- Bracket that carries two rubber vibration dampers under a drone, at one corner of its payload carrier.
- Datum: the point below the upper rail's axis, in the hanger's middle plane; x runs along the hanger's foot, y sideways.
- The hanger's foot is above it: flat, 6 mm wide, from x = 17 to 37 mm, with M2.5 threads at x = 21 and 33.
- Dampers at (55.5, 18) and (37.5, 31). Each has a 9 mm neck that buttons into a hole through 2.5 mm of material, and a ball with a 12 mm base that stands on top.
- Load: 16 N down on each damper, 24 N in a hard landing.
- The same piece must serve left and right corners.
- 8,000 a year.

The necks ask for 2.5 mm of material, and everything else lies in one plane, so this is a flat piece of 6061 cut by laser. With no bend or countersink it can be turned over for the opposite hand.

The outline is drawn tight round the functions: 9.5 mm radius about each 9 mm damper hole, which supports the whole 12 mm base of the ball, and 5 mm about the inner screw and the foot's outer end.

Both dampers hang out to one side. At the foot's edge, 24 N × (15 + 28) mm gives about 1,030 N mm on a section some 33 mm wide, or about 30 MPa. The screws feel it more: tipping about the foot's far edge pulls each with 24 × (21 + 34) / 3 / 2 = 220 N, which M2.5 takes. Their holes are 2.9 mm, drilled in a jig.

The part in CadQuery (millimetres):

```python
"""Damper seat."""

import math
import cadquery as cq

CLEAR = {2.5: 2.9, 3: 3.4, 4: 4.5}
SEAT_T, SEAT_SCREWS, DAMPERS, DAMPER_HOLE = 2.5, (21, 33), [(55.5, 18), (37.5, 31)], 9


def polar(r, angle, about=(0, 0)):
    return about[0] + r * math.cos(math.radians(angle)), about[1] + r * math.sin(math.radians(angle))


def bearing(a, b):
    return math.degrees(math.atan2(b[1] - a[1], b[0] - a[0]))


def belt(circles):
    """The outline drawn tight round circles (x, y, r), taken anticlockwise."""
    runs = []
    for a, b in zip(circles, [*circles[1:], circles[0]]):
        normal = bearing(a, b) - math.degrees(math.acos((a[2] - b[2]) / math.dist(a[:2], b[:2])))
        runs.append((polar(a[2], normal, a), polar(b[2], normal, b), normal))
    outline = cq.Workplane("XY").moveTo(*runs[-1][1])
    for (x, y, r), before, after in zip(circles, [runs[-1], *runs], runs):
        middle = before[2] + (after[2] - before[2]) % 360 / 2
        outline = outline.threePointArc(polar(r, middle, (x, y)), after[0]).lineTo(*after[1])
    return outline.close()


result = (
    belt([(SEAT_SCREWS[0], 0, 5), (SEAT_SCREWS[1] + 4, 0, 5), *((x, y, 9.5) for x, y in DAMPERS)])
    .pushPoints(DAMPERS)
    .circle(DAMPER_HOLE / 2)
    .pushPoints([(x, 0) for x in SEAT_SCREWS])
    .circle(CLEAR[2.5] / 2)
    .extrude(SEAT_T / 2, both=True)
)
```
